Please design the fixed base of a 580 kg robot arm; 400 a year. Datum: the vertical turning axis, at the level of the sole, x to the rear.

- Floor: the sole stands on four steel pads 30 mm thick, with an M20 screw into each at x ±194, y ±218.
- Turning reducer: stands on top at z 195, with a 140 mm pilot 5 mm long, nine M16 from below on a 210 mm circle, the first at 20°, and a 12 mm dowel at x 105. Its rotating case passes at z 199, out to radius 184.
- Cable pipe: 72 mm press fit on the axis, 62 mm bore. Cables run to a connector plate at x 330, held by six M6 at y 0 and ±133, z 20 and 144.
- Stop pin: 26 mm thick, at x 268, swings 26° to each side about a 10 mm pin along x at z 161.
- Reducer grease comes down at y 129 and must get out.

Loads: 12 kNm overturning, 4.9 kNm twist. The whole robot is lifted by the base. Indoors, splashed.

The base has to be stiff, hollow for the cables and open to a fitter's hand from below. I cast it in ductile iron in sand, sole down, on one core. The result is a box with a 17 mm deck and no floor.

Under the reducer the iron is 45 mm thick between screw heads and seat. Overturning pulls the hardest-loaded M16 with 4 × 12,000 / (9 × 0.21) = 25 kN, well under its preload. At the floor, two M20 share 12,000 / 0.388 = 31 kN. With the arm out over a corner, one M20 takes 12,000 / 0.584 = 21 kN, also well under its preload.

The dowel enters a radial slot, so the pilot alone centres the reducer and the dowel sets only the angle. A vee-shaped pocket in the rear hump gives the stop pin a lip to lie on at either end of its swing.

The grease passage turns outward to a plugged port in the side. Four spot-faced M12 threads take eyebolts. Sole and seat are milled, the fits for reducer and pipe bored and the holes drilled; the rest stays as cast and is painted.

The part in CadQuery (millimetres):

```python
"""Base."""

import math
import cadquery as cq

DRAFT = 1.2
STOCK = 3  # on machined faces of castings
PITCH = {3: 0.5, 4: 0.7, 5: 0.8, 6: 1, 8: 1.25, 10: 1.5, 12: 1.75, 16: 2, 20: 2.5}
TAP_DRILL = {3: 2.5, 4: 3.3, 5: 4.2, 6: 5, 8: 6.8, 10: 8.5, 12: 10.2, 16: 14, 20: 17.5}
CLEAR = {3: 3.4, 4: 4.5, 5: 5.5, 6: 6.6, 8: 9, 10: 11, 12: 13.5, 16: 17.5, 20: 24}
SLOT_PLAY, SLOT_TRAVEL = 0.02, 1  # each way from a dowel: across its slot, and along it
PLUG = 8
PLUG_PITCH = 1
PLUG_L = 8


def polar(r, angle, centre=(0, 0)):
    return centre[0] + r * math.cos(math.radians(angle)), centre[1] + r * math.sin(math.radians(angle))


def ring(r, count, first=0, centre=(0, 0)):
    return [polar(r, first + 360 * k / count, centre) for k in range(count)]


def grid(xs, ys):
    return [(x, y) for x in xs for y in ys]


def corners(*points):
    """An outline is a list of circles (x, y, r), anticlockwise, joined by tangents; r < 0 is a hollow. This gives it from corners (x, y, radius)."""
    circles = []
    for before, (x, y, r), after in zip(points[-1:] + points, points, points[1:] + points[:1]):
        a, b = (cq.Vector(p[0] - x, p[1] - y).normalized() for p in (before, after))
        centre = cq.Vector(x, y) + (a + b) * (r / abs(a.cross(b).z))
        circles.append((centre.x, centre.y, math.copysign(r, b.cross(a).z)))
    return circles


def oblong(x0, x1, y0, y1, r):
    return corners((x0, y0, r), (x1, y0, r), (x1, y1, r), (x0, y1, r))


def arcs(outline, inset=0):
    """The outline's arcs in turn: start and end."""
    circles, ways = [(cq.Vector(x, y), r - inset) for x, y, r in outline], []
    for (a, ra), (b, rb) in zip(circles, circles[1:] + circles[:1]):
        angle = math.atan2((b - a).y, (b - a).x) - math.acos((ra - rb) / (b - a).Length)
        ways.append(cq.Vector(math.cos(angle), math.sin(angle)))
    return [(c + ways[k - 1] * r, c + ways[k] * r) for k, (c, r) in enumerate(circles)]


AXES = {"X": cq.Vector(1, 0, 0), "Y": cq.Vector(0, 1, 0), "Z": cq.Vector(0, 0, 1)}


def plane(axis, level):
    """The sketch plane across an axis: (y, z), (x, z) or (x, y)."""
    return cq.Plane.named({"X": "YZ", "Y": "XZ", "Z": "XY"}[axis], (AXES[axis] * level).toTuple())


def drawn(outline, axis, level, inset=0):
    """The outline as a closed wire on the sketch plane."""
    sketch = cq.Workplane(plane(axis, level))
    if len(outline) == 1:
        x, y, r = outline[0]
        return sketch.moveTo(x, y).circle(r - inset)
    bends = arcs(outline, inset)
    last = bends[-1][1]
    sketch = sketch.moveTo(last.x, last.y)
    for start, end in bends:
        sketch = sketch.lineTo(start.x, start.y).tangentArcPoint((end.x, end.y), relative=False)
    return sketch.close()


def block(outline, axis, start, end, edge=0, draft=DRAFT, inset=0):
    """The outline drawn along an axis with draft; edge rounds its far end."""
    near = drawn(outline, axis, start, inset)
    if draft:
        far = drawn(outline, axis, end, inset + abs(end - start) * math.tan(math.radians(draft)))
        body = cq.Workplane(obj=cq.Solid.makeLoft([near.val(), far.val()], True))
    else:
        body = near.extrude(start - end if axis == "Y" else end - start)  # the XZ plane looks toward -y
    if edge:
        body = body.faces((">" if end > start else "<") + axis).edges().fillet(edge)
    return body


def prism(outline, axis, start, end, edge=0, inset=0):
    return block(outline, axis, start, end, edge, 0, inset)


def turned(profile):
    """The section (r, z) revolved about z."""
    return cq.Workplane("XZ").polyline(profile).close().revolve(360, (0, 0, 0), (0, 1, 0))


def spot(way, level, at=(0, 0)):
    """A place on the face that looks toward way ("+Z", "-Y", ...), with z out of it."""
    sketch = plane(way[1], level)
    return cq.Location(cq.Plane(sketch.toWorldCoords(at), sketch.xDir, AXES[way[1]] * int(way[0] + "1")))


def flat(way, level, outline, stock=STOCK):
    """A milled face: the stock over it goes, within the outline."""
    return prism(outline, way[1], level, level + int(way[0] + "1") * (stock + 1)).vals()


def seat(way, level, d, depth, at=(0, 0), lead=0.5):
    """A bored seat with its lead-in."""
    r = d / 2
    mouth = [(r, -lead), (r + lead, 0)] if lead else [(r, 0)]
    return [turned([(0, -depth), (r, -depth), *mouth, (0, 0)]).val().moved(spot(way, level, at))]


def holes(way, level, points, d, depth, kind="drill", sunk=None, fine=0, passage=0):
    """Holes from a face: "drill", "flat" (bottomed) or "tap". sunk: diameter and height of a spot face or counterbore over it;
    fine: the pitch of a fine thread; passage: how deep the tap drill goes on."""
    drill, deep = d, depth
    if kind == "tap":
        drill = d - fine if fine else TAP_DRILL[d]
        deep = max(depth + 2 * (fine or PITCH[d]), passage)
    section = [(0, -deep - (0 if kind == "flat" else 0.3 * drill)), (drill / 2, -deep)]
    if drill < d:
        section += [(drill / 2, -depth), (d / 2, -depth)]
    section += [(d / 2, 0)] + ([(sunk[0] / 2, 0), (sunk[0] / 2, sunk[1]), (0, sunk[1])] if sunk else [(0, 0)])
    hole = turned(section).val()
    return [hole.moved(spot(way, level, p)) for p in points]


def dowel_slot(way, level, at, toward, d, depth, lead=0.5):
    """A slot with its lead-in. It points toward the pilot or dowel that places the piece, so that its own dowel sets only the angle"""
    along = (cq.Vector(*toward) - cq.Vector(*at)).normalized() * SLOT_TRAVEL
    outline = [(at[0] + side * along.x, at[1] + side * along.y, d / 2 + SLOT_PLAY) for side in (-1, 1)]
    axis, out = way[1], int(way[0] + "1")
    mouth = block(outline, axis, level, level - out * lead, draft=45, inset=-lead)
    return prism(outline, axis, level, level - out * depth).union(mouth).vals()


def tapped(way, level, points, d, depth, **more):
    return holes(way, level, points, d, depth, "tap", **more)


def plugged(way, level, points, passage, **more):
    """Grease ports: drilled through the wall, and tapped at the mouth for a taper plug."""
    return tapped(way, level, points, PLUG, PLUG_L + 2 * PLUG_PITCH, fine=PLUG_PITCH, passage=passage, **more)


J1_CARRIER_BOLTS, J1_DOWEL = ring(105, 9, 20), polar(105, 0)
J1_PORT = (0, 129)
ANCHOR_X, ANCHOR_Y, FOOT_H = 194, 218, 28
BASE_FRONT, BASE_REAR, BASE_HALF, WING_HALF, DECK_Z, J1_SEAT_Z = -222, 325, 192, 252, 165, 195
PANEL_X, PIVOT_BOSS_X = BASE_REAR + 5, BASE_REAR + 3
PANEL_BOLTS = grid((-133, 0, 133), (20, 144))
STOP_X, STOP_Z, STOP_SWING, STOP_R = 268, 161, 26, 13  # the J1 stop pin swings aside, so that the turret passes half a turn each way
HUMP_Z, HUMP_PAD_Z = J1_SEAT_Z - 1, J1_SEAT_Z + 2
BASE_RAW = HUMP_PAD_Z + STOCK  # the raw seat stands over the pads, so that the casting can lie on it
BASE_CLIPS, CLIP_RIB_Z = grid((135, 185), (18,)), 56  # low, so that the harness twists over a long stretch
J1_PIPE_FIT = 72
EYE_X, EYE_Y, EYE_LEDGE_Z, LIFT_Z, EYE_SWING = -118, 226, 132, 126, 27  # eyebolts DIN 580 M12: their rings swing on 27 as they are screwed in
OUTLET_Y, OUTLET_Z = 199, 160
BASE_CUTS = {
    "sole": flat("-Z", 0, oblong(BASE_FRONT - 3, PANEL_X + 3, -WING_HALF - 3, WING_HALF + 3, 2)),
    "seat": flat("+Z", J1_SEAT_Z, [(0, 0, 165)], BASE_RAW - J1_SEAT_Z),
    "pilot": seat("+Z", J1_SEAT_Z, 140, 6, lead=1),
    "pipe collar": seat("-Z", 146, 80, 4, lead=0),
    "pipe": seat("-Z", 150, J1_PIPE_FIT, 40),
    "anchors": holes("+Z", FOOT_H - 2, grid((-ANCHOR_X, ANCHOR_X), (-ANCHOR_Y, ANCHOR_Y)), CLEAR[20], FOOT_H - 1.7, "flat", (42, 3)),
    "carrier": holes("-Z", 150, J1_CARRIER_BOLTS, CLEAR[16], 45.3, "flat", (28, 4)),
    "dowel": dowel_slot("+Z", J1_SEAT_Z, J1_DOWEL, (0, 0), 12, 15),
    "J1 drain": holes("+Z", J1_SEAT_Z, [J1_PORT], 10, J1_SEAT_Z - OUTLET_Z + 2),  # grease goes in through the turret's roof, down through the reducer and out here
    "J1 outlet": plugged("+Y", OUTLET_Y, [(0, OUTLET_Z)], OUTLET_Y - J1_PORT[1] - 2.5),
    "tooling": holes("+Z", DECK_Z, grid((-180, 150), (-145, 145)), 9, 20),  # plugged afterwards
    "rear eyebolts": tapped("+Z", LIFT_Z - 2, grid((262,), (-EYE_Y, EYE_Y)), 12, 22, sunk=(32, 3)),
    "front eyebolts": tapped("+Z", EYE_LEDGE_Z - 2, grid((EYE_X,), (-EYE_Y, EYE_Y)), 12, 32, sunk=(32, 3)),
    "hump pads": tapped("+Z", HUMP_PAD_Z, grid((284,), (-113, 113)), 6, 10),
    "stop pivot": holes("+X", PIVOT_BOSS_X, [(0, STOP_Z)], 10, 89),
    "clips": tapped("-Z", CLIP_RIB_Z, BASE_CLIPS, 6, 14),
    "inner earth": tapped("-Z", 148, [(240, -52)], 6, 14),
    "panel": tapped("+X", PANEL_X, PANEL_BOLTS, 6, 12),
    "near side": tapped("-Y", -WING_HALF, grid((288,), (22, 48, 104)), 8, 14),
}


def stop_pocket():
    """The leaning pin lies on the lip at either end."""
    sine, cosine = polar(1, 90 - STOP_SWING)
    lip = ((HUMP_Z - STOP_Z) * sine + STOP_R) / cosine
    vee = corners((-11, STOP_Z - 16, 4), (11, STOP_Z - 16, 4), (2 * lip - 11, 2 * HUMP_Z - STOP_Z + 16, 1), (11 - 2 * lip, 2 * HUMP_Z - STOP_Z + 16, 1))
    return prism(vee, "X", STOP_X - 20, STOP_X + 20).intersect(block(oblong(STOP_X - 16, STOP_X + 16, -70, 70, 4), "Z", HUMP_Z + 4, STOP_Z - 20, draft=2))


def base_skin():
    wing = [(-152, -WING_HALF, 14), (127, -WING_HALF, 14), (127, -212, 8), (160, -176, 14)]
    wings = block(corners(*wing, *((x, -y, r) for x, y, r in wing[::-1])), "Z", -STOCK, DECK_Z - 5, 6)
    for side in (-1, 1):  # the eyebolts' ledges reach back to the body
        wings = wings.cut(block(oblong(-170, EYE_X + EYE_SWING + 6, *sorted((side * 170, side * 280)), 8), "Z", 170, EYE_LEDGE_Z, 3, draft=3))

    base = (
        block(oblong(BASE_FRONT, BASE_REAR, -BASE_HALF, BASE_HALF, 18), "Z", -STOCK, DECK_Z, 8)
        .union(block([(0, 0, 176)], "Z", DECK_Z - 2, BASE_RAW, draft=25))
        .edges("%CIRCLE")
        .edges(cq.selectors.RadiusNthSelector(-1))  # the crease round the seat's foot
        .fillet(5)
        .union(wings)
    )
    feet = corners((BASE_FRONT - 1, 22 - WING_HALF, 8), (BASE_FRONT + 22, 2 - WING_HALF, 8), (250, 2 - WING_HALF, 8), (250, WING_HALF - 2, 8), (BASE_FRONT + 22, WING_HALF - 2, 8), (BASE_FRONT - 1, WING_HALF - 22, 8))
    base = base.union(block(feet, "Z", -STOCK, FOOT_H, 3))
    base = base.union(block(oblong(233, BASE_REAR + 1, -WING_HALF, WING_HALF, 9), "Z", -STOCK, 126, 4))  # lifting blocks
    hump = prism(corners((-186, 150, 1), (186, 150, 1), (185, 170, 5), (166, HUMP_Z, 6), (-166, HUMP_Z, 6), (-185, 170, 5)), "X", 180, 330)
    base = base.union(hump.intersect(prism(corners((188, 150, 1), (319, 150, 1), (318, 170, 5), (308, 200, 1), (192, 200, 1)), "Y", -200, 200)))
    base = base.cut(stop_pocket())
    for side in (-1, 1):
        turn = (0, 0, 0), (0, 0, 1), 90 - side * 90
        notch = corners((-85, 182, 1), (-25, 118, 10), (33, 118, 10), (98, 182, 1))
        ramp = corners((168, 190, 1), (230, 100, 1), (280, 100, 1), (280, 190, 1))
        base = base.cut(prism(notch, "Y", side * 170, side * 270).intersect(prism(ramp, "X", -120, 120).rotate(*turn)))
        rib = corners((150, 110, 1), (222, 110, 1), (183, 171, 4), (150, 171, 1))
        web = prism(rib, "X", -15, 15).intersect(block(oblong(-11, 11, 140, 230, 3), "Z", 110, 180))
        base = base.union(web.rotate(*turn).translate((311, 0, 0)))  # from the hump down to the lifting block
        base = base.union(block(oblong(-12, 12, *sorted((side * 160, side * 200)), 5), "Z", 110, 176, 2))  # pad for the J1 zero mark
        base = base.union(block(oblong(254, 302, *sorted((side * 86, side * 140)), 5), "Z", HUMP_Z - 2, HUMP_PAD_Z, 1.5))
    base = base.union(prism(oblong(-143, 143, 10, 154, 8), "X", BASE_REAR - 12, PANEL_X))
    return base.union(block(oblong(BASE_REAR - 16, PIVOT_BOSS_X, -12, 12, 3), "Z", STOP_Z - 12, STOP_Z + 11, 2))  # a flat boss for the stop pin's pivot


def base_room():
    room = (
        block(oblong(BASE_FRONT + 15, BASE_REAR - 15, -166, 166, 22), "Z", -40, 148, 10)
        .cut(block(oblong(STOP_X - 23, STOP_X + 23, -24, 24, 8), "Z", 150, 138, 3, draft=10))  # under the stop pin's pocket
        .cut(block(oblong(BASE_CLIPS[0][0] - 13, BASE_CLIPS[1][0] + 13, 8, 28, 6), "Z", 150, CLIP_RIB_Z))
        .union(block(oblong(-137, 112, 14 - WING_HALF, WING_HALF - 14, 16), "Z", -40, 104, 10))
    )
    for side in (-1, 1):
        room = room.union(block(oblong(206, 296, *sorted((side * 76, side * 156)), 14), "Z", 120, 178, 8))
    return (
        room.union(block(oblong(250, BASE_REAR - 16, 24 - WING_HALF, WING_HALF - 24, 14), "Z", -40, 94, 10))
        .union(prism(oblong(-123, 123, 30, 134, 12), "X", BASE_REAR - 40, PANEL_X + 10))
        .union(prism([(0, 0, 30)], "Z", 140, J1_SEAT_Z + 10))
    )


base = base_skin().cut(base_room())
cutters = [cutter for feature in BASE_CUTS.values() for cutter in feature]

result = cq.Workplane(obj=base.val().cut(*cutters).clean())
```
